Over the standing axis of a surveying instrument, one piece must hold the prism of the optical plummet and, above it, a liquid tilt sensor. It rests on two posts, 12 mm across, 49 mm either side of the axis, and M4 screws go down through them. Heights count from the post tops; a clutch ends 1 mm below that level. The 8 mm right-angle prism turns light from straight below into a level line at 7.5 mm height, square to the line of the posts. There a tube with an M12 x 0.75 thread screws in, until its 13.5 mm shoulder stops 18 mm from the axis. The sensor weighs 35 g, has a 28 mm round body, and takes M2.5 screws 20 mm either side of the axis. 1,500 a year, inside a closed housing.

Prism, tube and sensor must keep their places to each other, so all three sit in one piece of aluminium, milled from 15 mm thickness. The underside is flat, because the clutch is only 1 mm away.

The prism drops into a pocket from above, onto a floor at 3.5 mm; half its 8 mm then puts the line at 7.5. The pocket is 8.06 mm wide, so its sides set the prism's direction, and it runs on past the prism so that the cutter's 2.6 mm corner radii stay clear of the glass. A 6 mm hole lets the light in. The middle swells to 32 mm to give the M12 thread its length and a flat face at 18 mm. The arms narrow to 12 mm, as wide as the posts. Screw heads sit 2 mm deep. There are no dowels: the 4.5 mm holes leave 0.25 mm each way, which the plummet's adjustment must take up.

The part in CadQuery (millimetres):

```python
"""Plummet bridge."""

import math
import cadquery as cq

CLEAR = {4: 4.5}  # clearance holes
PITCH = {2.5: 0.45}


def tan(angle):
    return math.tan(math.radians(angle))


def drill_depth(size, thread):
    return thread + 2.5 * PITCH[size]


def tapped(size, mouth, thread):
    """The cutter for a blind tapped hole that goes down from the height mouth."""
    core = round(size - PITCH[size], 2)
    floor = mouth - drill_depth(size, thread)
    return (
        cq.Workplane("XZ")
        .polyline([
            (0, mouth + 1),
            (size / 2, mouth + 1),
            (size / 2, mouth - thread),
            (core / 2, mouth - thread),
            (core / 2, floor),
            (0, floor - core / 2 / tan(70)),
        ])
        .close()
        .revolve(360, (0, 0), (0, 1))
    )


BRIDGE_H, BRIDGE_SEAT = 15, 13
BRIDGE_PLAN = [(-55, -6), (-24, -6), (-12, -18), (12, -18), (24, -6), (55, -6), (55, 6), (24, 6), (12, 14), (-12, 14), (-24, 6), (-55, 6)]
BRIDGE_POSTS, LEVEL_SCREWS = [(-49, 0), (49, 0)], [(-20, 0), (20, 0)]
PRISM = 8
PLUMMET_THREAD = 12

floor = (BRIDGE_H - PRISM) / 2

piece = cq.Workplane("XY").polyline(BRIDGE_PLAN).close().extrude(BRIDGE_H)
for x, radius in [(55, 5.9), (24, 8), (12, 4)]:
    piece = piece.edges("|Z").filter(lambda e: abs(abs(e.Center().x) - x) < 0.01).fillet(radius)

piece = (
    piece.faces(">Z").workplane(origin=(0, 0, BRIDGE_H))
    .pushPoints(BRIDGE_POSTS)
    .cboreHole(CLEAR[4], 8, BRIDGE_H - BRIDGE_SEAT)
    .faces(">Z").workplane(origin=(0, 0, BRIDGE_H))
    .hole(6)
)

prism_well = (
    cq.Workplane("XY", origin=(0, 0, floor))
    .rect(PRISM + 2 * 0.03, PRISM + 2 * 2.6)  # its sides clock the prism
    .extrude(BRIDGE_H + 1 - floor)
    .edges("|Z").fillet(2.6)
)
piece = piece.cut(prism_well)

for x, y in LEVEL_SCREWS:
    piece = piece.cut(tapped(2.5, BRIDGE_H, 6.5).translate((x, y, 0)))

plummet_bore = (
    cq.Workplane("XY", origin=(0, 0, BRIDGE_H / 2))
    .polyline([
        (0, -19),
        (PLUMMET_THREAD / 2, -19),
        (PLUMMET_THREAD / 2, -9),
        (11.2 / 2, -9),
        (11.2 / 2, -7.6),
        (7 / 2, -7.6),
        (7 / 2, -3),
        (0, -3),
    ])
    .close()
    .revolve(360, (0, 0), (0, 1))
)
result = piece.cut(plummet_bore)
```
